Six cables and an air hose run in a loop inside a robot's turning base. Each end of the loop is gripped by a split M40 × 1.5 gland, and this bracket holds the gland. One design serves both ends.

- Lower end: stands on the base's floor, with the gland's axis 43 mm above it.
- Upper end: hangs from the turret's top face, with the axis 40 mm below it. It is lowered with its gland through a slot 60 mm wide and 66 long.
- Gland: body 52 mm across on one side, a nut 46 across flats and 5 high on the other.
- Fixing: two M5 threads, 20 mm apart, square to the gland's axis; at the upper end they lie 8.5 mm beyond the slot's end.
- The lines, up to 12 mm thick, carry plugs and must go in from the side.
- A tug of 200 N along the cables must not bend it.
- Dry but dusty; 600 a year.

Both heights can come from one angle bracket if its foot is used on either face. The foot's outside lies 43 mm from the gland's axis, and its inside, one plate thickness nearer, lies at 40. So 3 mm plate suits both ends: one foot stands on the floor, the other hooks over the turret's face.

It is laser-cut from S235 and folded once. At the fold the foot is 36 mm wide, 54 mm³ in bending. A 200 N tug at 43 mm gives 159 MPa there and up to 229 MPa across the two screw holes, just below yield.

The upright is 56 mm wide and passes the 60 mm slot. Its 40.5 mm gland hole is open to the edge by a 14 mm slit, so a 12 mm cable slips in sideways with its plug on. The foot is 22 mm deep, with two 5.5 mm holes.

CAD program (OpenSCAD, mm):

```openscad
// Loop bracket.

$fn = 96;
eps = 0.01;

clear_m5 = 5.5;
bracket_t = 3;
bracket_r = 3;

// Loop bracket
width = 56;
reach = 43;
foot = [36, 22];
screws = [20, 15.5];  // pitch, height
slit = 14;

// Loop gland
thread = 40;

half = width / 2;
neck = foot[0] / 2;
fold = bracket_t + bracket_r;
edge = reach - fold;

function arc(r, centre, from, to, steps = 24) =
    [for (i = [0:steps])
        let (a = from + (to - from) * i / steps)
        centre + r * [cos(a), sin(a)]];

// The sheet's flat middle. The slit lets the lines in.
module middle() {
    difference() {
        polygon([
            [8 - half, -half], [half - 8, -half],
            [half, 8 - half], [half, half - 8],
            [neck, edge], [-neck, edge],
            [-half, half - 8], [-half, 8 - half]
        ]);
        circle(d = thread + 0.5);
        translate([-slit / 2, -half - eps])
            square([slit, half + eps]);
    }
}

// The bend and the wall folded up from it, from the bend's start
module foot_section() {
    polygon(concat(
        [[-1, 0]],
        arc(fold, [0, fold], -90, 0),
        [[fold, foot[1]], [bracket_r, foot[1]]],
        arc(bracket_r, [0, fold], 0, -90),
        [[-1, bracket_t]]
    ));
}

// Its origin is the gland's axis, and y runs toward the foot.
module loop_bracket() {
    difference() {
        union() {
            linear_extrude(bracket_t)
                middle();
            translate([-neck, edge, 0])
                rotate([90, 0, 90])
                    linear_extrude(foot[0])
                        foot_section();
        }
        for (side = [-1, 1])
            translate([side * screws[0] / 2, reach + eps, screws[1]])
                rotate([90, 0, 0])
                    cylinder(d = clear_m5, h = bracket_t + 2 * eps);
    }
}

loop_bracket();
```
